- Front panel of a six-wheeled delivery robot, between its two flanks. It carries four sensors.
- Datum: x to the rear from the middle axle, z up from the floor, y from the centre line; mm.
- Neighbours: flank rims end at y ±156; the skirt's top edge is at z 232; the dark panel above starts at z 365.
- The side profile runs through (x, z) (-322, 207), (-338, 246), (-342, 290), (-335, 360), (-323, 435). The panel above stands 1 outside it at the flanks and 11 at the middle; the nose continues that face.
- Four mounting blocks, centred at y ±132, meet its inside near z 262 and z 340.
- Two ultrasonic sensors in 16.3 mm rubber sleeves look ahead at z 290, y ±85.
- Two M8 sensors with nuts, near z 244, y ±112, see the ground about 0.9 m ahead of the front wheels.
- Rain, -10 to 40 °C; white.
- 100 a year.

A shallow, doubly curved panel, 311 mm wide and 132 mm high, at 100 a year, suits vacuum forming: one simple tool, and no undercut when it is drawn off forwards. An injection mould would cost far more than the panels. The sheet is 3 mm ABS, which forms and bonds easily and takes the white paint.

The edges are trimmed square, 0.5 mm short of each neighbour, so the seams look even.

The sonar holes are 16 mm and squeeze the 16.3 mm sleeves, which then hold and seal the sensors. The M8 sensors get 8.5 mm holes. All four are drilled square to the surface. At the lower corners that surface already leans down and slightly outward, so the ground sensors point the right way without brackets.

The inside stays plain, so the four mounting blocks can be bonded to it where the panel lies.

The model, in FreeCAD:

```python
"""Nose."""

import FreeCAD as App
import Part
from FreeCAD import Vector

SIDES = (-1, 1)
PROFILE = [(-205, 153), (-262, 157), (-297, 174), (-322, 207), (-338, 246), (-342, 290), (-335, 360), (-323, 435), (-306, 496), (-282, 531),
           (-245, 551), (-172, 566), (-80, 577), (38, 584), (158, 587), (213, 585), (255, 574), (293, 551), (329, 514), (351, 478), (359, 443),
           (357, 375), (350, 305), (337, 262), (292, 217), (242, 187), (187, 168), (110, 157), (0, 153), (-100, 152)]
RIM_Y = 156
SEAM = 0.5
BAND_Y, BAND_PROUD, BAND_CROWN = RIM_Y - SEAM, 1, 10
PANEL_WALL = 3
VISOR_Z = 365
SONAR_HOLE = 16
END_SONARS, END_SONAR_Y = [(-342, 290), (348, 295)], 85
DROP_SPOT, DROP_Y, DROP_HOLE = (-337, 244), 112, 8.5
SKIRT_TOP = 232


def block(x0, x1, y0, y1, z0, z1):
    return Part.makeBox(x1 - x0, y1 - y0, z1 - z0, Vector(x0, y0, z0))


def port(at, out, d):
    """A hole square through a wall, at a point of it and along the way out."""
    return Part.makeCylinder(d / 2, 9, at - out * 6, out)


curve = Part.BSplineCurve()
curve.interpolate(Points=[Vector(x, 0, z) for x, z in PROFILE], PeriodicFlag=True)
profile = curve.toShape()


def on_profile(t):
    """A point of the side profile, and the way out from it."""
    u = profile.getParameterByLength(t * profile.Length)
    way = profile.tangentAt(u)
    return profile.valueAt(u), Vector(-way.z, 0, way.x)


stations = [on_profile(k / 60) for k in range(60)]


def ring(y, proud):
    """The side profile at y, grown by proud."""
    points = [at + out * proud + Vector(0, y, 0) for at, out in stations]
    spline = Part.BSplineCurve()
    spline.interpolate(Points=points, PeriodicFlag=True, Parameters=[float(k) for k in range(len(points) + 1)])
    return Part.Wire([spline.toShape()])


def band_proud(y, depth=0):
    return BAND_PROUD + BAND_CROWN * (1 - (y / BAND_Y) ** 2) - depth


def band_body(depth):
    """The crowned band between the flanks: nose, roof and tail."""
    rings = [ring(y, band_proud(y, depth)) for y in (-180 - depth, 0, 180 + depth)]
    return Part.makeLoft(rings, True, False, False, 8)


def along_profile(x, z):
    """How far round the profile its nearest point to (x, z) lies."""
    spot = Vector(x, 0, z)
    t = min(range(len(stations)), key=lambda k: (stations[k][0] - spot).Length) / len(stations)
    for _ in range(3):
        at, out = on_profile(t)
        t = (t + (spot - at).dot(Vector(out.z, 0, -out.x)) / profile.Length) % 1
    return t


def on_band(spot, y):
    """A point of the band, and the way square out of it."""
    at, out = on_profile(along_profile(*spot))
    normal = out + Vector(0, 2 * BAND_CROWN * y / BAND_Y**2, 0)
    normal.normalize()
    return at + out * band_proud(y) + Vector(0, y, 0), normal


def band_panel(x0, x1, z0, z1, y=BAND_Y):
    return block(x0, x1, -y, y, z0, z1).common(band_body(0)).cut(band_body(PANEL_WALL))


def end_sonars(end):
    return [on_band(END_SONARS[end], side * END_SONAR_Y) for side in SIDES]


def drop_seats():
    """The nose's lower corners look down and outward, at the ground 0.9 m ahead of the front wheels."""
    return [on_band(DROP_SPOT, side * DROP_Y) for side in SIDES]


nose = band_panel(-400, 0, SKIRT_TOP + SEAM, VISOR_Z - SEAM)
for at, out in end_sonars(0):
    nose = nose.cut(port(at, out, SONAR_HOLE))
for at, out in drop_seats():
    nose = nose.cut(port(at, out, DROP_HOLE))

result = nose
Part.show(result)
```
